This is the backbone of a robot's two-finger hand, over open food. Datum: centre of the adapter's underside; x along the jaws' travel, z down.

- Adapter above: M4 threads (0, ±19.5), 4 mm pins (7, ±20).
- Rail below, 100 long: five M3 on the x axis, 20 apart.
- Drive screw: along x at z 23. Its motor (22 mm pilot, M2.5 on a 23 mm square) mounts from outside at x −56, screwed from inside. An 8 mm bush carries the other end at x 53 to 56.
- Housing halves: M3 screws from outside at x −56 (y ±21, z 14 and 30); from inside at x +56 (y ±21, z 22).
- Tray: two M3 from outside at x +56 (y ±5, z 34).

Gripping pushes the fingers apart with 40 N each, 140 mm below the frame. The housing is 60 mm wide inside. It's 1,200 a year.

Motor, bush and rail must stay in line, so one U of sheet carries all three: 304 stainless, 3 mm thick, laser-cut, bent twice and passivated. It is 112 mm over the legs and 52 wide.

The drive screw holds the jaws together 23 mm down, so gripping bends the top with 40 × (0.14 − 0.023) = 4.7 N m. Across the adapter's screws and the middle rail screw 40 mm of width is left, so the stress is 4,700 / (40 × 3² / 6) = 78 MPa without help from the rail. That is well below the yield of 304. The 3 mm also gives an M3 thread six turns.

The motor's screws go in from inside, so the far leg has four 3.5 mm holes for the driver. The motor's leg has two 6 mm holes, through which the far housing's screws are reached. Threads and the holes near bends are cut in a jig afterwards, because bending would shift them. The bush's seat and the two pin holes are lasered small and reamed in the same jig: a laser holds about 0.1 mm, and their fits allow 0.02.

The part in build123d (millimetres):

```python
"""Hand frame, drawn upside down: its origin is the centre of the adapter's underside, and z points down in the hand.

SPINDLE_Z and the z values in TRAY_SCREWS, BOX_SCREWS and END_SCREWS are heights from the adapter's top, 8 mm above the origin, with z up.
"""

import math
from build123d import *

TAPPED_PLATE = 3
FIT = 0.02
CLEAR = {2.5: 2.9, 3: 3.4, 4: 4.5, 5: 5.5, 6: 6.6, 8: 9}
ADAPTER = 8
HAND_DOWEL = 4
FRAME_HALF, FRAME_WIDTH, FRAME_LEG, BUSH_SEAT, DRIVER_HOLE, SCREW_WAY = 56, 52, 37.3, 8, 3.5, 6
SPINDLE_Z = -31
RAIL_PITCH = 20
TRAY_SCREWS = [(-5, -42), (5, -42)]
BOX_SCREWS = [(y, z) for y in (-21, 21) for z in (-22, -38)]
END_SCREWS = [(-21, -30), (21, -30)]
UP = Rot(0, 0, 0)
ABOUT_FACE = Rot(0, 0, 180)
ON = (Align.CENTER, Align.CENTER, Align.MIN)


def spots(at, points):
    return [at * Pos(*p) for p in points]


def corners(dx, dy):
    return [(i * dx / 2, j * dy / 2) for i in (-1, 1) for j in (-1, 1)]


FRAME_SCREWS, FRAME_DOWELS = [(0, -19.5), (0, 19.5)], [(7, -20), (7, 20)]
RAIL_HOLES = [(k * RAIL_PITCH, 0) for k in range(-2, 3)]


def wrapped(outline):
    """The face that tangents round the outline's circles enclose."""
    if len(outline) == 1:
        return Face(Wire.make_circle(outline[0][2], Plane(outline[0][:2])))
    runs = []
    for (u0, v0, r0), (u1, v1, r1) in zip(outline, outline[1:] + outline[:1]):
        way = math.atan2(v1 - v0, u1 - u0) - math.asin((r1 - r0) / math.hypot(u1 - u0, v1 - v0))
        along, out = Vector(math.cos(way), math.sin(way)), Vector(math.sin(way), -math.cos(way))
        runs.append((Vector(u0, v0) + out * r0, Vector(u1, v1) + out * r1, along))
    edges = []
    for (start, end, along), (following, _, _) in zip(runs, runs[1:] + runs[:1]):
        edges.append(Edge.make_line(start, end))
        if (following - end).length > 1e-6:
            edges.append(Edge.make_tangent_arc(end, along, following))
    return Face(Wire(edges))


def prism(outline, at, height, draft=0, edge=0):
    """The outline drawn from a place along its z, with draft, and with its far edge rounded."""
    with BuildPart() as body:
        extrude(wrapped(outline), amount=height, dir=(0, 0, 1), taper=draft)
        if edge:
            fillet(body.faces().sort_by(Axis.Z)[-1].edges(), edge)
    return at * body.part


def cut(*bodies):
    add(list(bodies), mode=Mode.SUBTRACT)


def fold(at, width, thick, angle=90):
    """Adds a bend upward, of inner radius one thickness, from the y axis of a place; gives the place of the leg."""
    hinge = Pos(0, 0, 2 * thick)
    with BuildPart() as bend:
        with BuildSketch(Plane.YZ):
            Rectangle(width, thick, align=(Align.CENTER, Align.MIN))
        revolve(axis=Axis(hinge.position, (0, -1, 0)), revolution_arc=angle)
    add(at * bend.part)
    return at * hinge * Rot(0, -angle, 0) * hinge.inverse()


def pierce(places, d, travel=0):
    """Holes, or slots along x, through sheet that stands on these places."""
    outline = [(-travel / 2, 0, d / 2), (travel / 2, 0, d / 2)] if travel else [(0, 0, d / 2)]
    cut(*(prism(outline, at, 5) for at in places))


flat_half, half, leg_start = FRAME_HALF - 2 * TAPPED_PLATE, FRAME_WIDTH / 2, -ADAPTER - 2 * TAPPED_PLATE
with BuildPart() as hand_frame:
    Box(2 * flat_half, FRAME_WIDTH, TAPPED_PLATE, align=ON)
    pierce(spots(UP, FRAME_SCREWS), CLEAR[4])
    pierce(spots(UP, FRAME_DOWELS), HAND_DOWEL + FIT)
    pierce(spots(UP, RAIL_HOLES), 3)
    for turn, middle, small, outer, fixings, fixing in ((UP, BUSH_SEAT, DRIVER_HOLE, CLEAR[3], TRAY_SCREWS, CLEAR[3]),  # bush and driver holes
                                                        (ABOUT_FACE, 22.3, CLEAR[2.5], SCREW_WAY, BOX_SCREWS, 3)):  # NEMA 11 face
        leg, end = fold(turn * Pos(flat_half, 0), FRAME_WIDTH, TAPPED_PLATE), FRAME_LEG - 2 * TAPPED_PLATE
        add(prism([(0, -half, 0), (end - 4, 4 - half, 4), (end - 4, half - 4, 4), (0, half, 0)], leg, TAPPED_PLATE))
        spindle = leg * Pos(leg_start - SPINDLE_Z, 0)
        pierce([spindle], middle)
        pierce(spots(spindle, corners(23, 23)), small)
        pierce(spots(leg, [(leg_start - z, y) for y, z in END_SCREWS]), outer)
        pierce(spots(leg, [(leg_start - z, y) for y, z in fixings]), fixing)

result = hand_frame.part
```
